- Stops dust that slips past the suction slot of a robot vacuum cleaner, and holds it there until the air takes it.
- Heights above the floor, mm.
- It hangs through a slot in the floor plate, 66.3 long and 1.8 wide. The plate runs from z 6 to 7.8.
- A flat keeper, 72 long, closes the space above it at z 12.7 and has ribs behind the blade.
- The side brushes clear everything beyond 33 from the middle; the scraper covers what lies between.
- The drive pulls with only about 1.6 N in all, so steady drag on the floor is not allowed.
- It meets tile joints, crumbs and small sills at 0.24 m/s, and damp floors.
- 200,000 robots a year, one in each.

The blade must give way to sills and spring back, so it is natural rubber, 1.5 thick. Every edge is a straight cut through flat sheet, which makes it a job for a steel-rule die and not for a rubber mould.

It is 66 long, to fill the slot and cover the 33 on either side of the middle. The lower edge hangs at z 0.5, close enough to stop crumbs and grit, with no drag on a flat floor. Fine dust can pass under it, which I accept. The free length under the plate is 5.5, and the lower corners are cut off by 1 so that they do not snag.

Above the plate an ear sticks out by 3 at each end. The ears rest on the plate and set the height. The top edge at z 12.7 meets the keeper, so the blade needs no holes and no glue.

The model, in build123d:

```python
"""Scraper, drawn lying flat: y is the height above the floor, and z runs through its thickness."""

from build123d import *

WALL = 1.8  # shells
UNDER = 6  # floor clearance
FLOOR = UNDER + WALL
SCRAPER_L = 66
SCRAPER_T = 1.5
SCRAPER_Z = 0.5
CLAMP_Z = 12.7


def profile(points, plane=Plane.XZ):
    with BuildSketch(plane) as outline:
        with BuildLine():
            Polyline(*points, close=True)
        make_face()
    return outline.sketch


half = SCRAPER_L / 2
side = [(half - 1, SCRAPER_Z), (half, SCRAPER_Z + 1), (half, FLOOR), (half + 3, FLOOR), (half + 3, CLAMP_Z)]  # its ears rest on the chassis
with BuildPart() as scraper:
    extrude(profile(side + [(-x, y) for x, y in side[::-1]], Plane.XY), SCRAPER_T, dir=(0, 0, 1))

result = scraper.part
```
